A wafer's edge is photographed from below against a lamp, and this plate makes 18 red LEDs look like one even bright field.

It hangs under the lamp housing; measure from the housing's flat underside and the middle of its chamber. The chamber's opening is 91 x 20.5 mm and must be covered. A foam gasket lies between, 1 mm thick when free and 0.7 mm when pressed, and pushes back with up to about 56 N. Six bushes stand at 0 and ±37 mm lengthwise and ±14 mm across. Each has a 4.2 mm stem and a 6.2 mm collar, whose pressing face is 2.2 mm below the housing.

The head cover's walls are 19.5 mm to either side and 47 mm away at one end; a post stands 48 mm away at the other. The cover's edge is 4 mm below the housing, and the plate must stay above it.

Conditions are 15 to 35 °C in a clean room, with water only for wiping. Make 400 a year.

Opal acrylic scatters the light of the separate LEDs. Isopropanol could craze it, but this plate is wiped with water only.

The plate is 93.5 x 38 mm, which covers the chamber and carries the foam round it. It keeps 0.25 mm to the cover's end wall and 0.5 mm to its sides.

Under each collar there is room for 2.2 - 0.7 = 1.5 mm of acrylic. The plate is 2 mm thick, so each collar gets a seat 0.5 mm deep. Cast sheet can vary by some tenths, as much as the foam's whole squeeze, so the plate is milled to thickness as well as to outline.

The holes are 4.5 mm and the seats 6.5 mm, 0.3 mm wider than the bushes. The screws' force goes through the metal, and the acrylic feels only the foam: 56 / 6 = 9.3 N on about 14 mm² at each collar, or 0.65 MPa.

CAD program (build123d, mm):

```python
"""Diffuser. Faced to its thickness; the gasket lies on z = 0, which is 0.7 below the lamp housing's underside, and z points down, away from the housing. The bushes' collars press it on the foam, and no screw's force goes through it."""

from build123d import *

WINDOW_T = 3
WINDOW_LIFT = 1.2
MASK_T = 0.5
BUSH_D, BUSH_COLLAR_D, BUSH_COLLAR_H, BUSH_PLAY = 4.2, 6.2, 1.5, 0.3
FOAM_FITTED = WINDOW_LIFT - MASK_T
BUSH_H = FOAM_FITTED + WINDOW_T
DIFFUSER = (93.5, 38, 7)
DIFFUSER_T = 2
DIFFUSER_SCREWS = (37, 28, 3, 2)  # pitches and counts; the middle pair keeps the foam from bowing it
DIFFUSER_SINK = FOAM_FITTED + DIFFUSER_T + BUSH_COLLAR_H - BUSH_H

with BuildPart() as diffuser:
    with BuildSketch():
        RectangleRounded(*DIFFUSER)
    extrude(amount=DIFFUSER_T)
    with Locations((0, 0, DIFFUSER_T)), GridLocations(*DIFFUSER_SCREWS):
        CounterBoreHole((BUSH_D + BUSH_PLAY) / 2, (BUSH_COLLAR_D + BUSH_PLAY) / 2, DIFFUSER_SINK)

result = diffuser.part
```
